The shin tube's receiver rests on the dome of an aluminium foot body, and grips this part, which stands in that dome, with four set screws. Dome and part share the load. In walking that is 1,200 N and 167 N·m toward the toes; once in its life, 3,360 N and 467 N·m.

Take the apex of the body's 25 mm radius dome as zero, up positive. The receiver needs four faces that widen upward at 15°, with their planes 12.6 mm apart at zero, and a top at +8.2 mm inside a 20 mm circle. The body has a stepped bore: 21.5 mm down to a shoulder at −10.3 mm, then 13 mm down to −16.4 mm. The mouth of the 13 mm bore is countersunk at 90° to 14.4 mm, which leaves room for a radius at the stem's root. A 2.5 mm pin stands 3 mm out of the shoulder, 9.3 mm from the axis, to set the faces square to the foot. An M8 screw comes up from below and ends at −1.6 mm. No looseness is acceptable, and sweat is present. 6,000 a year.

Set screws press on small spots, so the faces must be hard, and sweat rules out plain steel. Stainless 420, hardened to 34 HRC, answers both. The round form is turned from bar, the faces and keyway are milled, and collar and stem are ground after hardening.

The collar is 21.56 mm and the stem 13.04 mm, so they press into the bores 0.06 and 0.04 mm tight. Two fits one above the other resist the tipping moment better than the collar alone. The stem is 5.9 mm long, 0.2 mm short of its bore's floor, so the shoulder seats first.

The M8 thread begins at the shoulder; the stem is bored 8.2 mm, so the screw runs free there and pulls on the collar. A 2.6 mm keyway fits over the pin. A 2.6 mm radius at the neck leaves it 13.3 mm across the flats and avoids a sharp notch.

CAD program (OpenSCAD, mm):

```openscad
// Pyramid. z is 0 at the shoulder between collar and stem. The screw runs free through the stem and bites in the collar.

$fn = 96;

LEAD_IN = 0.4;
PYRAMID_TOP_Z = 83;
PYRAMID_D = 20;
PYRAMID_CHAMFER = 1.7;
PYRAMID_R = 3;
PYRAMID_BORE = 5;
NECK_AF = 12.6;
NECK_Z = 74.8;
FACE_ANGLE = 15;
FLARE_ANGLE = 36;
NECK_R = 2.6;
SEAT_D = 21.5;
COLLAR_Z = 72.8;
PYRAMID_SEAT_Z = 64.5;
STEM_SEAT_D = 13;
STEM_SEAT_Z = 58.4;
STEM_END_PLAY = 0.2;
COLLAR_TIGHT = 0.06;  // ground to 0.01, in bores of H6
STEM_TIGHT = 0.04;
STEM_BORE = 8.2;
STEM_ROOT_R = 0.6;
PRESS_LEAD_ANGLE = 30;
BOLT_D = 8;
BOLT_TAP_L = 11;  // from the shoulder
BOLT_TAP_DRILL = [6.8, 13];
DRILL_POINT = 140;
DOWEL_D = 2.5;  // in the seat's shoulder and in a keyway of the collar, it keeps the faces square to the foot
DOWEL_L = 6;
DOWEL_HOLE_D = 2.6;
DOWEL_Y = 9.3;
COLLAR_D = SEAT_D + COLLAR_TIGHT;
STEM_D = STEM_SEAT_D + STEM_TIGHT;
STEM_L = PYRAMID_SEAT_Z - STEM_SEAT_Z - STEM_END_PLAY;
KEYWAY_R = DOWEL_Y - DOWEL_D / 2 - 0.3;
KEYWAY_END = DOWEL_L / 2;

function drill_point(diameter) = diameter / 2 * tan(90 - DRILL_POINT / 2);

function unit(v) = v / norm(v);

// Points of the arc that rounds the corner p on the way from a to b.
function fillet(a, p, b, radius, steps = 24) =
    let (
        u = unit(a - p),
        v = unit(b - p),
        half = acos(u * v) / 2,
        centre = p + unit(u + v) * radius / sin(half),
        from = p + u * radius / tan(half) - centre,
        start = atan2(from.y, from.x),
        sweep = -sign(cross(u, v)) * (180 - 2 * half)
    )
    [for (i = [0 : steps])
        let (angle = start + sweep * i / steps)
        centre + radius * [cos(angle), sin(angle)]];

// Corners (x, z) of the notch that makes one face, from above the top to beyond the collar; z is 0 at the seat.
function pyramid_face() =
    let (
        neck = NECK_Z - PYRAMID_SEAT_Z,
        out = COLLAR_D / 2 + 1,
        top = PYRAMID_TOP_Z - PYRAMID_SEAT_Z + 1
    )
    [
        [NECK_AF / 2 + (top - neck) * tan(FACE_ANGLE), top],
        [NECK_AF / 2, neck],
        [out, neck - (out - NECK_AF / 2) * tan(FLARE_ANGLE)]
    ];

top = PYRAMID_TOP_Z - PYRAMID_SEAT_Z;
collar = COLLAR_Z - PYRAMID_SEAT_Z;
r = PYRAMID_D / 2;
bore_r = PYRAMID_BORE / 2;
tap_r = BOLT_D / 2;
core_r = BOLT_TAP_DRILL[0] / 2;
core_l = BOLT_TAP_DRILL[1];
collar_r = COLLAR_D / 2;
stem_r = STEM_D / 2;
free_r = STEM_BORE / 2;
lead = LEAD_IN * tan(PRESS_LEAD_ANGLE);
root = [stem_r, 0];
crown = [r, top - PYRAMID_CHAMFER];

module body() {
    rotate_extrude()
        polygon(concat(
            [
                [free_r + LEAD_IN, -STEM_L],
                [stem_r - lead, -STEM_L],
                [stem_r, LEAD_IN - STEM_L]
            ],
            fillet([stem_r, LEAD_IN - STEM_L], root, [collar_r - lead, 0], STEM_ROOT_R),
            [
                [collar_r - lead, 0],
                [collar_r, LEAD_IN],
                [collar_r, collar - (collar_r - r)],
                [r, collar]
            ],
            fillet([r, collar], crown, [r - PYRAMID_CHAMFER, top], PYRAMID_R),
            [
                [r - PYRAMID_CHAMFER, top],
                [bore_r + LEAD_IN, top],
                [bore_r, top - LEAD_IN],
                [bore_r, core_l + drill_point(2 * (core_r - bore_r))],
                [core_r, core_l],
                [core_r, BOLT_TAP_L],
                [tap_r, BOLT_TAP_L],
                [tap_r, 0],
                [free_r, 0],
                [free_r, LEAD_IN - STEM_L]
            ]
        ));
}

module face_notch() {
    corners = pyramid_face();
    rotate([90, 0, 0])
        linear_extrude(2 * COLLAR_D, center = true)
            polygon(concat(
                [corners[0]],
                fillet(corners[0], corners[1], corners[2], NECK_R),
                [corners[2], [corners[2].x, corners[0].y]]
            ));
}

module keyway() {
    translate([0, KEYWAY_R, 0])
        rotate([-90, 0, 0])
            linear_extrude(COLLAR_D)
                hull()
                    for (end = [-KEYWAY_END, KEYWAY_END])
                        translate([0, end])
                            circle(d = DOWEL_HOLE_D);
}

difference() {
    body();
    for (turn = [0 : 90 : 270])
        rotate([0, 0, turn])
            face_notch();
    keyway();
}
```
